- Driven side plate of a small robot's upper arm; it also works the arm's end stops and home sensor.
- Datum: shoulder axis at the origin, elbow at (140, 0); angles anticlockwise, seen from outside.
- Shoulder: hub with a 12 mm spigot and three M3 screws on an 11 mm radius, at -135°, -90° and -45°.
- Elbow: 7 mm bush, pressed in.
- A channel lies against the inner face, with M3 nuts at x = 46 and 92 and holes for 3 mm dowels at x = 36 and 103, all on y = 0.
- Two cross posts, M3, at (95, -11) and (23.9, 2.5).
- Another link passes 3.5 mm outside the channel's face.
- A fixed 8 mm rubber stop at 24 mm radius travels from 190° to 275° as seen from the plate, and must be met 3° beyond each end. A 4 mm sensor at the same radius travels from 125° to 210°, and must be covered up to 177°.
- Torque: 3.6 N m peak.
- 600 a year.

Only 3.5 mm lies between channel and passing link, so the plate is 3 mm thick and the channel's screws are countersunk flush.

I cut it by laser from 6061-T6, then ream hub, bush and dowel holes together in a jig, because the distance from shoulder to elbow sets the arm's geometry. Anodising keeps it clean.

Round the hub is a boss of 15 mm radius. From there the plate narrows to 16 mm. The tightest place is at x = 24, where a post's hole is cut: 3.6 N m over 107 mm³ gives 34 MPa, far below yield. An ear at (95, -11) carries the other post.

Two lugs of 28 mm radius stand out from the boss. One, from 115° to 177°, is both sensor flag and the first stop face. The other begins at 288° and meets the stop at the far end. No separate flag has to be fitted or adjusted.

The part in FreeCAD (millimetres):

```python
"""Right upper plate."""

import math
import FreeCAD as App
import Part
from FreeCAD import Vector


def polar(radius, angle, about=(0, 0)):
    return about[0] + radius * math.cos(math.radians(angle)), about[1] + radius * math.sin(math.radians(angle))


PLATE = 3
M3_CLEAR = 3.4
M3_SINK = 6.8
DOWEL_PRESS = 2.98
LEAD_IN = 0.3
UPPER_ARM = 140
BUSH_D = 7
HUB_SPIGOT = 12
HUB_SCREWS = [polar(11, a) for a in (-45, 0, 45)]
HUB_TURNS = (-90, -130)  # degrees, of the hub's screw pattern; this plate uses the first
LEAN_RANGE = (0, 85)
OVERRUN = 3
FLAG_R, LUG_R, LUG_CORNER, SENSOR_ANGLE, STOP_ANGLE, OPENING_ANGLE = 24, 28, 1, 215, 280, 6
OPENING_AT = polar(FLAG_R, OPENING_ANGLE)
BUFFER_D = 8
RUBBER_ANGLE = math.degrees(math.asin(BUFFER_D / 2 / FLAG_R))
STOP_EDGES = (STOP_ANGLE - RUBBER_ANGLE - OVERRUN, STOP_ANGLE + RUBBER_ANGLE + OVERRUN)  # of the lugs, at the ends of a range
UPPER_LUGS = [(SENSOR_ANGLE - 100, STOP_EDGES[0] - 90 + LEAN_RANGE[0]), (STOP_EDGES[1] - 90 + LEAN_RANGE[1], 315)]
SHOULDER_BOSS = 15
UPPER_DOWELS = [(36, 0), (103, 0)]
UPPER_HALF = 8
UPPER_SCREWS = (46, 92)
BUFFER_AT = (95, -11)


def rim(circles):
    """The outline that runs anticlockwise round circles (x, y, radius) on their tangents; a negative radius is a hollow."""
    ways = []
    for (x0, y0, r0), (x1, y1, r1) in zip(circles, circles[1:] + circles[:1]):
        ways.append(math.degrees(math.atan2(y1 - y0, x1 - x0) + math.asin((r0 - r1) / math.hypot(x1 - x0, y1 - y0))))
    edges = []
    for k, (x, y, r) in enumerate(circles):
        come, go, ahead = ways[k - 1], ways[k], circles[(k + 1) % len(circles)]
        sweep = (go - come) % 360 if r > 0 else -((come - go) % 360)
        start, middle, end = (Vector(*polar(r, come + sweep * f - 90, (x, y)), 0) for f in (0, 0.5, 1))
        edges.append(Part.Arc(start, middle, end).toShape())
        edges.append(Part.makeLine(end, Vector(*polar(ahead[2], go - 90, ahead), 0)))
    return Part.Face(Part.Wire(edges))


def sector(start, end):
    lug = Part.makeCylinder(LUG_R, PLATE, Vector(0, 0, 0), Vector(0, 0, 1), end - start)
    return lug.rotated(Vector(0, 0, 0), Vector(0, 0, 1), start)


def dowelled(places):
    return [(at, DOWEL_PRESS) for at in places]


ORIGIN = (0, 0)
UPPER_RIM = [(*ORIGIN, SHOULDER_BOSS), (24, -UPPER_HALF - 15, -15), (BUFFER_AT[0] - 9, -UPPER_HALF - 4, -4), (*BUFFER_AT, 4.5), (BUFFER_AT[0] + 9, -UPPER_HALF - 4, -4), (UPPER_ARM, 0, UPPER_HALF), (24, UPPER_HALF + 15, -15)]
RIGHT_UPPER_FITS = [(ORIGIN, HUB_SPIGOT), ((UPPER_ARM, 0), BUSH_D), *dowelled(UPPER_DOWELS)]
UPPER_PLACES = [(x, 0) for x in UPPER_SCREWS]
BUFFER_PLACES = [BUFFER_AT, OPENING_AT]
hub_turn = App.Rotation(Vector(0, 0, 1), HUB_TURNS[0])
UPPER_HUB_HOLES = [tuple(hub_turn.multVec(Vector(*at, 0)))[:2] for at in HUB_SCREWS]

outline = rim(UPPER_RIM)
plate = outline.extrude(Vector(0, 0, PLATE))
for angles in UPPER_LUGS:
    plate = plate.fuse(sector(*angles)).removeSplitter()
corners = [
    e for e in plate.Edges
    if e.BoundBox.ZLength > PLATE / 2 and all(e.distToShape(blend)[0] > 0.01 for blend in outline.Vertexes)
]
plate = plate.makeFillet(LUG_CORNER, corners)

cutters = []
for (x, y), d in RIGHT_UPPER_FITS:
    cutters.append(Part.makeCylinder(d / 2, PLATE, Vector(x, y, 0)))
    cutters.append(Part.makeCone(d / 2 + LEAD_IN, d / 2, LEAD_IN, Vector(x, y, 0)))
    cutters.append(Part.makeCone(d / 2, d / 2 + LEAD_IN, LEAD_IN, Vector(x, y, PLATE - LEAD_IN)))
for x, y in BUFFER_PLACES + UPPER_HUB_HOLES:
    cutters.append(Part.makeCylinder(M3_CLEAR / 2, PLATE, Vector(x, y, 0)))
sink_depth = (M3_SINK - M3_CLEAR) / 2
for x, y in UPPER_PLACES:
    cutters.append(Part.makeCylinder(M3_CLEAR / 2, PLATE, Vector(x, y, 0)))
    cutters.append(Part.makeCone(M3_CLEAR / 2, M3_SINK / 2, sink_depth, Vector(x, y, PLATE - sink_depth)))
for cutter in cutters:
    plate = plate.cut(cutter)

result = plate.removeSplitter()
Part.show(result)
```
